A drone's compass sits on a thin mast, away from the motor currents. This foot carries the mast on the machine's top plate.

Heights are from the plate's upper face, on the mast's axis:
- The plate has four M3 clearance holes on a 14 mm square, with tapped spacers below. Cap heads are 5.5 mm wide.
- The plate's edge is 16 mm from the axis.
- The mast's nut rests at 36 mm on a face 11 mm across. It is tapped M8 × 1, 13.5 mm deep from that face.
- A careless hand may push the compass sideways with 40 N, 170 mm up.
- No steel, because of the compass.

Ten a year.

One turned piece of 7075 gives base, column and stud without a joint, and doesn't disturb the compass.

The weakest section is the thread relief under the stud, 6.6 mm across. There the push gives 40 N × 134 mm = 5.4 N·m, or 190 MPa, against about 480 MPa yield. The relief is 2 mm long, so the thread can run out and the nut seats on the shoulder. Above it, 10 mm of M8 × 1 fits in the nut's 13.5 mm with room at the end.

The base is 28 mm across, which keeps it 2 mm inside the plate's edge, and 2 mm thick. The column is 11 mm, like the nut's face. Near the base it widens only to 13.5 mm, so that the four screw heads clear it by 0.4 mm.

The four holes are drilled in a jig.

The model, in build123d:

```python
"""Mast foot."""

from collections import namedtuple
from build123d import *

Z = Vector(0, 0, 1)
QUARTERS = ((1, 1), (-1, 1), (-1, -1), (1, -1))
PITCH = {2.5: 0.45, 3: 0.5, 4: 0.7, 6: 1.0}
CLEAR = {2.5: 2.7, 3: 3.2, 4: 4.3}  # close clearance holes
Drilling = namedtuple("Drilling", "at along d depth thread", defaults=(0,))  # thread: tapped length, d is then the thread's size
MAST_FOOT_H = 36
MAST_THREAD = 8
MAST_STUD = 12
MAST_BASE_D, MAST_BASE_T, MAST_BOLT_AT = 28, 2, 7


def drill(holes):
    """Drilled holes; a tapped one has its thread's size as far as the tap goes, and its core size beyond."""
    cores = [(hole, hole.d - PITCH[hole.d] if hole.thread else hole.d, hole.depth) for hole in holes]
    for cuts in (cores, [(hole, hole.d, hole.thread) for hole in holes if hole.thread]):
        if cuts:
            add([Solid.make_cylinder(d / 2, depth, Plane(hole.at, z_dir=hole.along)) for hole, d, depth in cuts], mode=Mode.SUBTRACT)


def half_section(outside, inside=()):
    """The half section of a turned piece, from (diameter, z) points that both run from its lower end up."""
    inside = inside or [(0, outside[0][1]), (0, outside[-1][1])]
    with BuildSketch(Plane.XZ) as section:
        Polygon(*[(d / 2, z) for d, z in [*outside, *inside[::-1]]], align=None)
    return section.sketch


MAST_RELIEF, STUD_THREAD = 6.6, (MAST_FOOT_H + 2, MAST_FOOT_H + MAST_STUD)
MAST_FOOT_OUTSIDE = [(MAST_BASE_D, 0), (MAST_BASE_D, MAST_BASE_T), (13.5, MAST_BASE_T), (11, 6), (11, MAST_FOOT_H), (MAST_RELIEF, MAST_FOOT_H),
                     (MAST_RELIEF, STUD_THREAD[0]), (MAST_THREAD, STUD_THREAD[0]), (MAST_THREAD, STUD_THREAD[1] - 0.6), (MAST_THREAD - 1.2, STUD_THREAD[1])]
MAST_FOOT_HOLES = [Drilling(Vector(x * MAST_BOLT_AT, y * MAST_BOLT_AT), Z, CLEAR[3], MAST_BASE_T) for x, y in QUARTERS]
outside = MAST_FOOT_OUTSIDE
inside = ()
holes = MAST_FOOT_HOLES

with BuildPart() as part:
    revolve(half_section(outside, inside), Axis.Z)
    drill(holes)

result = part.part
```
